This is the movable rear surface of an airplane's right tail panel, which steers in pitch and yaw.

Datum: the control horn's place on the hinge line, 15 mm from the inner end of the gap.

- The gap in the fixed panel is 237 mm long. The surface continues the panel's skin: 15 mm thick at the hinge line, with the trailing edge 56 mm behind it at the inner end and 62 mm at the outer end.
- It turns about 20° each way.
- Three hinge points at 18, 108 and 198 mm outboard, with 4.5 mm shanks that reach 21 mm aft.
- Horn foot below and backing plate above, each 20 mm wide and ending 20 mm aft. They clamp 8 mm of material, centred on the hinge plane, through two 4.8 mm posts, 12.5 mm aft and 5 mm to each side.
- A stalled servo pulls the horn with 25 N, 20 mm below the hinge line.
- Outdoors. 2,000 a year.

A stalled servo twists the surface with 25 × 0.02 = 0.5 N m, all of it at the inner end, while the weight at the trailing edge should stay small. I mould it from EPO beads and stiffen it only against bowing: a bed for a 2 mm carbon rod, 210 mm long, runs 25.5 mm behind the hinge line. There it passes 3 mm behind the ends of the hinge holes. Against twist the rod adds little: about 5,000 MPa × 1.57 mm⁴ = 0.008 N m², to the foam's 3 MPa × 14,000 mm⁴ = 0.042 N m². So the foam takes the twist almost alone, and it is soft: held at its outer end, 0.22 m from the horn, the surface twists through the whole 20° (0.35 rad) at 0.05 × 0.35 / 0.22 = 0.08 N m, long before the servo stalls.

The nose starts 0.5 mm behind the hinge line and is bevelled 23° on both sides, which leaves room for 20° of travel each way. The surface is 234 mm long, with 1.5 mm free at each end.

Pockets from below and above leave the 8 mm core that horn and backing plate clamp. Two 4.9 mm holes let the plate's posts through, so the screws don't crush the foam. The trailing edge is 3 mm thick, which the beads need to fill.

CAD program (build123d, mm):

```python
"""Ruddervator right.

The origin isn't the brief's datum: the horn's place on the hinge line is at (-134, 972, 0).
Outboard is -x, aft is +y and the backing plate's side is +z.
"""

import math
from functools import cache
from build123d import *

FOAM_DRAFT = 3
SEAM = 0.3
GLUE = 0.05
POCKET_REACH = 40
WING_THICK, WING_CAMBER = 0.12, 0.03
TRAILING_EDGE = 3  # the beads need this much
RUDDER_ROD = (2, 0, 210)
STIFFENER_Y, STIFFENER_Z, STIFFENER_INSET = 25.5, -2.6, 12
BOSS_D = 4.8
TAIL_THICK = 0.11
TAIL = [(120, 828, 1028), (323, 864, 1034)]
TAIL_TIP = [TAIL[1], (348, 873, 1034), (371, 892, 1032), (389, 921, 1026), (400, 952, 1017), (406, 979, 1007)]
RUDDER_SPAN = (-15, 222)  # from the horn
RUDDER_HINGE = Pos(134, 972, 0)
RUDDER_KNUCKLES = [Pos(x, 0, 0) for x in (18, 108, 198)]
HINGE_GAP = 0.5
BEVEL = 23
END_GAP = 1.5
SHANK_D = 4.5
HINGE_HOLE_DEPTH = 21.5
HORN_SEAT = 4
HORN_FOOT = (5, 20)
HORN_WIDTH = 20
HORN_SCREWS = [(12.5, -5), (12.5, 5)]
FORWARD = Rot(90, 0, 0)
AFT = Rot(-90, 0, 0)
CHORDWISE = Rot(0, 0, 90)
ON = (Align.CENTER, Align.CENTER, Align.MIN)


def rect(u0, u1, v0, v1, more=0):
    return [(u0 - more, v0 - more), (u1 + more, v0 - more), (u1 + more, v1 + more), (u0 - more, v1 + more)]


def prism(plane, outline, depth, draft=0, corner=0, more=0):
    """An outline on a plane, grown by more, and extruded with draft."""
    with BuildPart() as body:
        with BuildSketch(plane) as plan:
            Polygon(*outline, align=None)
            if corner:
                fillet(plan.vertices(), corner)
            if more:
                offset(amount=more, kind=Kind.INTERSECTION)
        extrude(amount=depth, taper=draft)
    return body.part


def pocket(outline, ceiling, corner=0, play=0):
    """A drafted pocket that opens downward; the outline holds at its ceiling."""
    more = POCKET_REACH * math.tan(math.radians(FOAM_DRAFT)) + play
    return prism(Plane.XY.offset(ceiling - POCKET_REACH), outline, POCKET_REACH, FOAM_DRAFT, corner, more)


def channel(x, y, z, size):
    """The bed of a tube along x, open downward."""
    width = size[0] + 2 * GLUE
    with BuildPart() as bed:
        with BuildSketch(Plane.YZ.offset(x)):
            with Locations((y, z - POCKET_REACH / 2)):
                SlotCenterToCenter(POCKET_REACH, width, rotation=90)
        extrude(amount=size[2])
    return bed.part


def tube(outside, bore, length):
    with BuildPart() as piece:
        Cylinder(outside / 2, length, align=ON)
        if bore:
            Hole(bore / 2)
    return piece.part


def airfoil(x, lead, trail, rise=0, thick=WING_THICK, camber=WING_CAMBER, edge=TRAILING_EDGE, end=None, inset=0):
    """A NACA four-digit section across x, cut off at end and drawn in by inset."""
    chord, points = trail - lead, []
    last = ((end or trail) - inset - lead) / chord
    for k in range(-12, 13):
        u = last * (1 - math.cos(k * math.pi / 24))
        half = 5 * thick * chord * (0.2969 * u**0.5 - 0.126 * u - 0.3516 * u**2 + 0.2843 * u**3 - 0.1036 * u**4)
        mean = camber * chord * (1 - ((u - 0.4) / (0.4 if u < 0.4 else 0.6)) ** 2)
        points.append(Vector(x, lead + u * chord, rise + mean + math.copysign(half + edge / 2 * u**0.5, k)))
    along = [Vector(0, -1, 0), *(b - a for a, b in zip(points, points[2:])), Vector(0, 1, 0)]
    points = [p + way.normalized().cross(Vector(1, 0, 0)) * inset for p, way in zip(points, along)]
    return Face(Wire([Edge.make_spline(points, parameters=list(range(25))), Edge.make_line(points[-1], points[0])]))


def shank_holes(knuckles, toward, hinge=Pos()):
    """Places of the holes for hinge points, with z along the shank."""
    return [hinge * knuckle * toward for knuckle in knuckles]


TAIL_SHANKS, RUDDER_SHANKS = (shank_holes(RUDDER_KNUCKLES, toward, RUDDER_HINGE) for toward in (FORWARD, AFT))


def shank_bores(places):
    return [place * Pos(0, 0, -SHANK_D) * tube(SHANK_D + 2 * GLUE, 0, HINGE_HOLE_DEPTH + SHANK_D) for place in places]


def surface_blank(skin, hinge, span):
    """What lies behind a hinge line, its nose bevelled both ways."""
    back = HINGE_GAP + POCKET_REACH * math.tan(math.radians(BEVEL))
    wedge = [(HINGE_GAP, 0), (back, -POCKET_REACH), (100, -POCKET_REACH), (100, POCKET_REACH), (back, POCKET_REACH)]
    with BuildPart() as surface:
        add(skin)
        add(hinge * prism(Plane.YZ.offset(span[0] + END_GAP), wedge, span[1] - span[0] - 2 * END_GAP), mode=Mode.INTERSECT)
        add(hinge * Rot(0, 180, 0) * horn_bed(), mode=Mode.SUBTRACT)
        with Locations([hinge * CHORDWISE * Pos(*at) for at in HORN_SCREWS]):
            Cylinder(BOSS_D / 2 + GLUE, 2 * HORN_SEAT + 1, mode=Mode.SUBTRACT)
    return surface.part


def horn_bed():
    return pocket(rect(-HORN_WIDTH / 2, HORN_WIDTH / 2, 0, HORN_FOOT[1], SEAM), -HORN_SEAT)


def surface_pockets(hinge, span, rod):
    return [hinge * horn_bed(), hinge * channel(span[0] + STIFFENER_INSET, STIFFENER_Y, STIFFENER_Z, rod)]


def pocketed(blank, pockets):
    with BuildPart() as piece:
        add(blank)
        for cut in pockets:
            add(cut, mode=Mode.SUBTRACT)
    return piece.part


@cache
def tail_skin():
    with BuildPart() as panel:
        for rows in (TAIL, TAIL_TIP):
            loft([airfoil(*row, thick=TAIL_THICK, camber=0) for row in rows])
    return panel.part


def ruddervator_blank():
    return surface_blank(tail_skin(), RUDDER_HINGE, RUDDER_SPAN)


def ruddervator_pockets():
    return surface_pockets(RUDDER_HINGE, RUDDER_SPAN, RUDDER_ROD)


@cache
def make_ruddervator_left():
    return pocketed(ruddervator_blank(), ruddervator_pockets() + shank_bores(RUDDER_SHANKS))


left = make_ruddervator_left()

with BuildPart() as right:
    mirror(left, Plane.YZ)

result = right.part
```
